On a folding quadcopter each arm tube ends in a fitting that swings on the frame and latches to it. Four per aircraft, 600 a year.

Origin: centre of the joint face; x out along the arm, y toward the hinge, z up on the port arms. The starboard arms take the same part turned over, so there z points down.

The laminate tube, 30 mm outside and 27 inside, starts at x = 5. It has 3.1 mm cross-holes at x = 33 and 43 on the hinge's side, which fix its angle, and its leads must pass. The frame's joint face is a 32 mm ring with a 26 mm mouth and an O-ring reaching 29 mm.

The hinge pin is 6 mm, with its shank ground to 5.97, vertical, at (0, 23), in two steel-backed PTFE bushes 8 mm outside and 8 mm long. The frame's fork is 20.1 mm wide and holds a 1 mm washer on each side of this part. The arm folds up to 130°.

A latch hook 8.8 mm thick turns on a 4 mm pin at (11, -22). Its 6 mm spring pushes off this part at x = 24, y = -16.2.

The rotor lifts with 50 N at x = 332.

Tube socket, hinge and latch must keep their places to one another, or the rotor tilts. I mill them in one piece from 7075-T6, in five set-ups, and anodise it.

The socket is 33 mm outside and reaches to x = 49. Its first 6 mm is bored 30.1 mm and centres the tube. Beyond that the bore is 30.4 mm, which leaves an even 0.2 mm for epoxy over 38 mm of length. Two 3.1 mm holes match the tube's, so rivets fix its angle while the glue cures. The wall is 1.3 mm, and 1 mm under the spring's pocket. Near the root the lift gives 50 × 327 = 16,350 N·mm, about 17 MPa in that ring.

A 26 mm opening through the first 5 mm forms the shoulder for the tube and lets the leads through. The remaining face closes on the O-ring.

The knuckle is 18 mm high, so with both washers it has 0.1 mm of play in the fork. Its bore is 8 H7, 8.000 to 8.015 mm after anodising, and holds the bushes by a press fit, as such bushes come oversize for it. Their walls are up to 1.005 mm thick, so they close to 8.000 − 2 × 1.005 = 5.99 mm at the tightest and leave the 5.97 mm pin at least 0.02 mm. In a 7.97 mm bore they could close to 5.96 mm and grip it. The latch lugs leave 9.2 mm for the hook, and a shallow 6.5 mm pocket keeps its spring in place.

The model, in FreeCAD:

```python
"""Root sleeve."""

import math
import FreeCAD as App
import Part
from FreeCAD import Vector

LEAD_IN = 0.4
TUBE_FROM = 5
SOCKET_D, SOCKET_BORE = 33, 30.1
RIVET_HOLE = 3.1
ROOT_RIVET_X = (33, 43)  # on the hinge's side: they clock the tube, and so keep the rotor upright
BOND_BORE, BOND_FROM = 30.4, 11  # past its pilot the tube lies in 0.2 mm of epoxy with spacer beads
MOUTH_D = 26
SLEEVE_L, SLEEVE_FLAT = 49, 17
HINGE_Y = 23
HINGE_R = 6.5
KNUCKLE_H = 18
BUSH_SEAT = 8  # H7 after anodising: the bushes come oversize for it
HOOK_PIVOT = (11, -22)
LUG_R = 4.5
LUG_H = 20
LUG_GAP = 9.2
PIN_SEAT = 3.98
HOOK_SPRING_X, HOOK_SPRING_SEATS, SPRING_SEAT_D = 24, (-16.2, -29.2), 6.5
BLEND = 4.2  # inside corners of the milled fittings
UP = Vector(0, 0, 1)
ALONG = Vector(1, 0, 0)


def disc(d, start, length, direction):
    return Part.makeCylinder(d / 2, length, start, direction)


def block(x, y, z):
    return Part.makeBox(x[1] - x[0], y[1] - y[0], z[1] - z[0], Vector(x[0], y[0], z[0]))


def lead_in(at, out, d):
    return Part.makeCone(d / 2 + LEAD_IN, d / 2 - LEAD_IN, 2 * LEAD_IN, at, out * -1)


def corners(solid, *places):
    """The upright edges at these places, of a solid centred on z = 0."""
    return [e for e in solid.Edges if any(e.CenterOfMass.distanceToPoint(Vector(x, y, 0)) < 0.01 for x, y in places)]


def blend(r, y, h, side):
    """Three points of the arc from a round socket to the upper (side 1) or lower (side -1) face of a bar."""
    blend_y = math.copysign(math.sqrt((r + BLEND) ** 2 - (h / 2 + BLEND) ** 2), y)
    centre = Vector(0, blend_y, side * (h / 2 + BLEND))
    on_socket = centre * (r / (r + BLEND))
    on_bar = Vector(0, blend_y, side * h / 2)
    middle = centre + (on_socket + on_bar - centre * 2).normalize() * BLEND
    return on_socket, middle, on_bar


def end_view(d, bars):
    """A round socket seen along its tube, blended into the two bars (end y, height) that leave it sideways."""
    r = d / 2
    curves = []
    for (y, h), other, side in zip(bars, reversed(bars), (1, -1)):
        first, last = blend(r, y, h, side), blend(r, y, h, -side)
        tips = Vector(0, y, side * h / 2), Vector(0, y, -side * h / 2)
        curves += [
            Part.Arc(*first),
            Part.LineSegment(first[2], tips[0]),
            Part.LineSegment(tips[0], tips[1]),
            Part.LineSegment(tips[1], last[2]),
            Part.Arc(*reversed(last)),
            Part.Arc(last[0], Vector(0, 0, -side * r), blend(r, *other, -side)[0]),
        ]
    return Part.Face(Part.Wire([c.toShape() for c in curves]))


lug_x, lug_y = (HOOK_PIVOT[0] - LUG_R, HOOK_PIVOT[0] + LUG_R), HOOK_PIVOT[1] - LUG_R
plan = [(0, -SLEEVE_FLAT), (lug_x[0], -SLEEVE_FLAT), (lug_x[0], lug_y), (lug_x[1], lug_y), (lug_x[1], -SLEEVE_FLAT), (SLEEVE_L, -SLEEVE_FLAT), (SLEEVE_L, SLEEVE_FLAT),
        (18, SLEEVE_FLAT), (3, HINGE_Y + HINGE_R), (-HINGE_R, HINGE_Y + HINGE_R), (-HINGE_R, HINGE_Y - HINGE_R), (0, HINGE_Y - HINGE_R)]
outline = Part.makePolygon([Vector(x, y, -SOCKET_D) for x, y in plan + plan[:1]])
sleeve = Part.Face(outline).extrude(UP * (2 * SOCKET_D))
sleeve = sleeve.makeFillet(HINGE_R - 1, corners(sleeve, (-HINGE_R, HINGE_Y - HINGE_R), (-HINGE_R, HINGE_Y + HINGE_R), (3, HINGE_Y + HINGE_R)))
sleeve = sleeve.makeFillet(BLEND, corners(sleeve, (18, SLEEVE_FLAT), *((x, y) for x in lug_x for y in (lug_y, -SLEEVE_FLAT))))

view = end_view(SOCKET_D, [(-30, LUG_H), (30, KNUCKLE_H)])
sleeve = sleeve.common(view.translated(ALONG * -SLEEVE_L).extrude(ALONG * (2 * SLEEVE_L)))

cuts = [
    block((0, SLEEVE_L), (-30, -SLEEVE_FLAT), (-LUG_GAP / 2, LUG_GAP / 2)),
    disc(SOCKET_BORE, Vector(TUBE_FROM, 0, 0), SLEEVE_L - TUBE_FROM, ALONG),
    disc(MOUTH_D, Vector(0, 0, 0), TUBE_FROM, ALONG),
    disc(BOND_BORE, Vector(BOND_FROM, 0, 0), SLEEVE_L - BOND_FROM, ALONG),
    lead_in(Vector(SLEEVE_L, 0, 0), ALONG, BOND_BORE),
    *(disc(RIVET_HOLE, Vector(x, 0, 0), HINGE_Y, Vector(0, 1, 0)) for x in ROOT_RIVET_X),
    disc(BUSH_SEAT, Vector(0, HINGE_Y, -LUG_H), 2 * LUG_H, UP),
    disc(PIN_SEAT, Vector(*HOOK_PIVOT, -LUG_H), 2 * LUG_H, UP),
    lead_in(Vector(*HOOK_PIVOT, LUG_H / 2), UP, PIN_SEAT),
    lead_in(Vector(0, HINGE_Y, KNUCKLE_H / 2), UP, BUSH_SEAT),
    disc(SPRING_SEAT_D, Vector(HOOK_SPRING_X, HOOK_SPRING_SEATS[0], 0), 20 + HOOK_SPRING_SEATS[0], Vector(0, -1, 0)),
]
for tool in cuts:
    sleeve = sleeve.cut(tool)

result = sleeve.removeSplitter()
Part.show(result)
```
